Shins and knees knock against the side of a low bed. This part is the padding on the rail's outer face, under a drawn-on cover.

- Backing: a flat plywood face, 267 mm high and 2,036 mm long, to which the padding is fixed.
- Top: a separate soft strip lies across the top of the rail and over this part's upper edge, which must end level with the plywood.
- Cover: 1 mm coated fabric, pulled tight and turned in under the rail. It should turn the lower outer edge at a radius of about 10 mm.
- Ends: the cover also rounds the rail's ends at about 10 mm, and the padding must not fill that rounding. The finished rail ends lie 2 mm beyond the plywood.
- Room: at most 15 mm out from the plywood.
- Quantity: 10,000 a year.

Slab polyurethane foam, 10 mm thick, softens a knock and stays within the 15 mm allowed. The part has one section from end to end, so it can be sawn from slab as a long strip, with no mould.

The strip is 267 mm high, to finish level with the plywood under the top strip. Its lower outer edge is rounded to 9 mm, which with 1 mm of cover gives the 10 mm radius asked for. A square edge there would show as a ridge under the tight fabric.

It is 2,020 mm long, 8 mm short of the plywood at each end. That stops it where the cover begins to turn round the rail's end.

The model, in CadQuery:

```python
"""Rail foam."""

import cadquery as cq

END_Y = 1020  # the rails' ends
FOOT_H = 55
COVER = 1
RAIL_T, RAIL_H, RAIL_R = 72, 275, 10
RAIL_FOAM = 10
TOP_FOAM = 6
CORE_H = RAIL_H - 2 * COVER - TOP_FOAM
CORE_Z = FOOT_H + COVER
LENGTH = 2 * (END_Y - RAIL_R)  # between the rounded ends

# The rail's section inside its cover
rail = (
    cq.Workplane("XY", origin=(COVER, 0, CORE_Z))
    .box(RAIL_T - 2 * COVER, LENGTH, RAIL_H - 2 * COVER, centered=(False, True, False))
    .edges("|Y")
    .fillet(RAIL_R - COVER)
)

# The foam's share of it: the outer side, up to the top foam
side = cq.Workplane("XY", origin=(RAIL_T - COVER - RAIL_FOAM, 0, CORE_Z)).box(
    RAIL_FOAM, LENGTH, CORE_H, centered=(False, True, False)
)

result = rail.intersect(side)
```
